- Upper shell of a folding push handle on a 55 kg robot. Datum: middle of the hinge axis; x sideways, f forward, h up.
- Its edge meets a lower shell at h = 0. The loop's outer corners (x, f) are (0, 405), (±197, 387), (±205, 219), (±173, 177), (±172, 133). Its inner ones are (±124, 133), (±126, 185), (±170, 239), (±163, 356), (0, 371). Corner radii, in the same order: 900, 104, 16, 14, 13; 13, 14, 18, 70, 860.
- A 10 mm aluminium plate lies inside on h = 0, with its edge 6 mm within that outline. Screw heads on it reach h = 13.3 at (±148, 146) and (±148, 172).
- Two arms, 25 mm square, enter from the rear at x = ±148, centred on h = 0. Their upper half ends at f = 138; the lower half goes on under the plate to f = 180.
- Six 3.5 mm thread-forming screws come from below at (±60, 381), (±160, 348), (±187, 250), through 7.5 mm holes in the plate.
- Hands load it with up to 300 N; the plate carries that on. 1,500 a year.

The shell is what the hand feels, and the plate does the work. So I mould it in PC-ABS with a 3 mm wall and take care that hand force reaches the plate.

It is 18 mm high. That leaves 15 mm inside, enough for the screw heads at 13.3. The outer edge is rounded by 11 mm for the palm. The walls lean in by 1 mm over the height, so the shell leaves the mould straight up.

Six posts hang from the roof, pass through the plate's holes and end at the parting plane, where the screws from below pull both shells together. Round each post, a cross of ribs reaches from the roof down to the plate at h = 10. Without it, the walls and posts would pass a hand's push to the lower shell, and the plate would be bypassed.

Two mouths in the rear edge let the arms in.

The part in build123d (millimetres):

```python
"""Handle top. The origin lies on the floor, and y runs rearward: y = 45 - f, z = 621 + h."""

import math
from functools import cache
from build123d import *

def both(half):
    """The left half of an outline, completed by its mirror image."""
    return [*half, *[(-c[0], *c[1:]) for c in reversed(half) if c[0]]]


def pairs(spots):
    """Each spot on the left, and its twin on the right."""
    return [(s * p[0], *p[1:]) for s in SIDES for p in spots]


def oblong(u0, u1, v0, v1, r=0):
    return [(u0, v0, r), (u1, v0, r), (u1, v1, r), (u0, v1, r)]


WALL = 3  # moulded covers
DRAFT = math.tan(math.radians(1))
PILOT = {2.9: 2.4, 3.5: 2.9, 4.8: 4}  # cored hole for each thread-forming screw
BOSS_D = {2.9: 5.6, 3.5: 6.6, 4.8: 8.4}
SIDES = (1, -1)  # left, right
X, Y, Z = Vector(1, 0, 0), Vector(0, 1, 0), Vector(0, 0, 1)
HINGE_X = 148
HINGE_Z = 621
ARM = 25
LOOP_SIDE = [(197, -342, 104), (205, -174, 16), (173, -132, 14), (172, -88, 13), (124, -88, 13), (126, -140, 14), (170, -194, 18), (163, -311, 70)]
LOOP = both([(0, -360, 900), *LOOP_SIDE, (0, -326, 860)])
LOOP_HALF, LOOP_ROUND = 18, 11
LOOP_SCREWS = pairs([(60, -336), (160, -303), (187, -205)])
LOOP_CORE = 10


def seat(at, way, x=None):
    """A plane at a point, with its normal along way."""
    way = Vector(way).normalized()
    return Plane(Vector(at), x_dir=x or (Y if abs(way.X) > 0.9 else X - way * way.X), z_dir=way)


def level(z):
    return Plane.XY.offset(z)


def outline(corners, plane=Plane.XY, inset=0):
    """A closed wire through corners (u, v, radius), moved inward by inset."""
    pts = [Vector(c[0], c[1]) for c in corners]
    hand = math.copysign(1, sum(a.cross(b).Z for a, b in zip(pts, pts[1:] + pts[:1])))
    turns = []
    for k, c in enumerate(corners):
        a, b = (pts[k] - pts[k - 1]).normalized(), (pts[(k + 1) % len(pts)] - pts[k]).normalized()
        at = pts[k] + Z.cross(a + b) * (hand * inset / (1 + a.dot(b)))
        r = max(c[2] - inset * hand * math.copysign(1, a.cross(b).Z), 0.5) if len(c) > 2 and c[2] else 0
        half = math.acos(a.dot(b)) / 2
        turns.append((at - a * r * math.tan(half), at + (b - a).normalized() * r * (1 / math.cos(half) - 1), at + b * r * math.tan(half), r))
    edges = []
    for (start, middle, end, r), after in zip(turns, turns[1:] + turns[:1]):
        edges += [Edge.make_three_point_arc(start, middle, end)] if r else []
        edges += [Edge.make_line(end, after[0])] if (after[0] - end).length > 1e-6 else []
    return plane.from_local_coords(Wire(edges))


def ruled(*wires):
    """A solid ruled from wire to wire; its flat sides are true planes."""
    faces = Solid.make_loft(wires, ruled=True).faces()
    return Solid(Shell([Face(f.outer_wire()) if f.geom_type == GeomType.BSPLINE and f.is_planar else f for f in faces]))


def tapered(corners, plane, *steps):
    """A body through steps (height over the plane, inset)."""
    return ruled(*[outline(corners, plane.offset(h), inset) for h, inset in steps])


def rod(plane, d, z0, z1, d1=None):
    """A cylinder or cone along the plane's normal."""
    if d1 is None:
        return Solid.make_cylinder(d / 2, z1 - z0, plane.offset(z0))
    return Solid.make_cone(d / 2, d1 / 2, z1 - z0, plane.offset(z0))


def boss(plane, d, length):
    """A drafted post whose tip lies on the plane and whose root lies along its normal."""
    return rod(plane, d, 0, length, d + 1.4 * DRAFT * length)


def pilot(plane, screw, depth):
    """The drafted hole in such a post."""
    return rod(plane, PILOT[screw], 0, depth, PILOT[screw] - 1.1 * DRAFT * depth)


def rounded(body, axis, end, r):
    """The body with the rim of its first (0) or last (-1) face along the axis rounded."""
    return body.fillet(r, body.faces().sort_by(axis)[end].edges())


def put(*bodies):
    add(list(bodies))


def cut(*bodies):
    add(list(bodies), mode=Mode.SUBTRACT)


@cache
def loop_body(inset, s):
    """The upper (s = 1) or lower half of the handle's loop."""
    body = tapered(LOOP, seat((0, 0, HINGE_Z), Z), (-s * inset, inset), (s * (LOOP_HALF - inset), inset + 1))
    return rounded(body, Axis.Z, -1 if s > 0 else 0, LOOP_ROUND - inset)


def arm_mouths(s):
    return [tapered(oblong(x - ARM / 2, x + ARM / 2, -100, -80), level(HINGE_Z), (-s * 5, -0.5), (s * (ARM / 2 + 0.2), -0.2)) for x in (HINGE_X, -HINGE_X)]


posts = [seat((x, y, HINGE_Z), Z) for x, y in LOOP_SCREWS]
with BuildPart() as part:
    add(loop_body(0, 1))
    cut(loop_body(WALL, 1), *arm_mouths(1))
    put(*[boss(p, BOSS_D[3.5], LOOP_HALF - 2) for p in posts])
    ribs = [oblong(-7, 7, -0.8, 0.8), oblong(-0.8, 0.8, -7, 7)]  # they bear on the core
    put(*[tapered(rib, p, (LOOP_CORE, 0), (LOOP_HALF - 2, -0.1)) for p in posts for rib in ribs])
    cut(*[pilot(p, 3.5, LOOP_HALF - WALL) for p in posts])

result = part.part
```
